Eight motor leads reach a robot's forearm inside a flexible hose of 38 mm, and this part holds the hose's end while the elbow swings through 270° and tugs at it. It sits on the front face of the forearm's root flange, between the arm's body at radius 82 mm and the flange's rim at 99 mm. Two M5 threads lie there on a 178 mm circle, 8° either side of the part's middle; 13 mm screw heads stand on the same circle 22.5° from the middle. The hose comes in radially, with its axis 29 mm above the face, and must end at least 130 mm from the arm's axis so that the leads can turn away. Workshop air with metal powder; 40 a year.

The part joins a flat foot to a ring that stands across it. Printed in PA12 it is one piece and needs no tool.

The foot is 12 mm thick and 44 mm wide, which keeps it about 5.5 mm from the neighbouring screw heads. Its inner edge follows the arm at radius 82.3 mm. Two M5 screws go down through it into the flange.

The ring is 16 mm long and stands from radius 140 to 156 mm. Its bore is 37.4 mm, but the 0.6 mm of squeeze only steadies the hose: a flexible hose gives way to 0.3 mm a side, the grip fades as the plastic relaxes, and the bore alone would let the elbow draw the hose out. So the bore runs on as a trough, 1.7 mm deep, in the foot's top to radius 129 mm, and the foot's two long edges have notches 5.5 mm wide and 2 mm deep at radius 134 mm. The hose ends at radius 130 mm, and a 4.8 mm cable tie in the notches straps it to the foot, whose underside is clear of the flange there; the leads have 48 mm between hose and arm in which to turn. At least 8 mm of wall surrounds the bore, and the top is rounded to follow it.

The model, in OpenSCAD:

```openscad
// Hose holder.
// On the forearm's flange; its ring steadies the end of the hose, and a cable tie straps the hose to its foot.

$fn = 192;

CLEAR_5 = 5.5;
HOSE_D = 38;
HOLDER_R = 148;
HOLDER_Z = 29;
HOLDER_T = 12;
FOREARM_PCD = 178;
FOREARM_ROOT = 82;
HOLDER_ANGLES = [172, 188];
eps = 0.01;

module foot() {
    difference() {
        translate([-HOLDER_R, -22, 0])
            cube([HOLDER_R - 76, 44, HOLDER_T]);
        translate([0, 0, -eps])
            cylinder(d = 2 * FOREARM_ROOT + 0.6, h = HOLDER_T + 2 * eps);
    }
}

module ring_plate() {
    translate([-HOLDER_R - 8, 0, 0])
        rotate([90, 0, 90])
            linear_extrude(16)
                hull() {
                    translate([-27, 0])
                        square([54, 30]);
                    for (y = [-1, 1])
                        translate([y, 30])
                            circle(r = 26);
                }
}

module hose_holder() {
    difference() {
        union() {
            foot();
            ring_plate();
        }

        // runs on as a trough in the foot
        translate([-HOLDER_R - 9, 0, HOLDER_Z])
            rotate([0, 90, 0])
                cylinder(d = HOSE_D - 0.6, h = 28);

        // notches for the cable tie, 2 deep
        for (y = [-22, 22])
            translate([-HOLDER_R + 14, y, HOLDER_T / 2])
                cube([5.5, 4, HOLDER_T + 2 * eps], center = true);

        for (a = HOLDER_ANGLES)
            rotate([0, 0, a])
                translate([FOREARM_PCD / 2, 0, -eps])
                    cylinder(d = CLEAR_5, h = HOLDER_T + 2 * eps);
    }
}

hose_holder();
```
